We need a seal between an aluminium roof rail and the coated steel crests it crosses. The rail's underside is flat, 385 mm long and 80 mm wide. Measured from its centre line, roof screws pass through it in two rows at 30.5 mm, the last ones 17.5 mm from the ends. They have 16 mm washers on top of the rail. The crests are 22 mm wide and run across it.

Each screw pulls with about 1 kN, and snow can press one crossing with 4.5 kN, half of it on each screw row. The seal must close round every screw, keep the two metals apart, stay on the rail during transport and not show beyond its edges. It sits outdoors for 25 years. We need it for 200,000 rails a year.

Only the two screw rows need sealing, so I use one strip per row. A sheet under the whole rail would take 80 / 46 = 1.7 times as much rubber.

The strip is 23 mm wide. Laid flush with the rail's edge it runs from 17 to 40 mm off the centre line, and covers the area under the washers with 1.5 mm to spare outside and 5.5 mm inside. At 382 mm long it stops 1.5 mm short of each end of the rail.

The material is 2 mm EPDM, which stands weather and sun. It has no holes: the roof screws pierce it, so it closes round them wherever they go. On a crest, 1 kN over 22 × 23 mm is 2 MPa; snow, with 2.25 kN on each strip, brings 4.4 MPa, and the set under that is to be tested.

It is cut from self-adhesive sheet on a steel-rule die, with 1 mm corner radii.

The model, in CadQuery:

```python
"""Pad."""

import cadquery as cq

PAD_L, PAD_T, PAD_R = 382, 2, 1
PAD_W = 23  # one along each screw row

result = (
    cq.Workplane("XY")
    .rect(PAD_L, PAD_W)
    .extrude(PAD_T)
    .edges("|Z")
    .fillet(PAD_R)
)
```
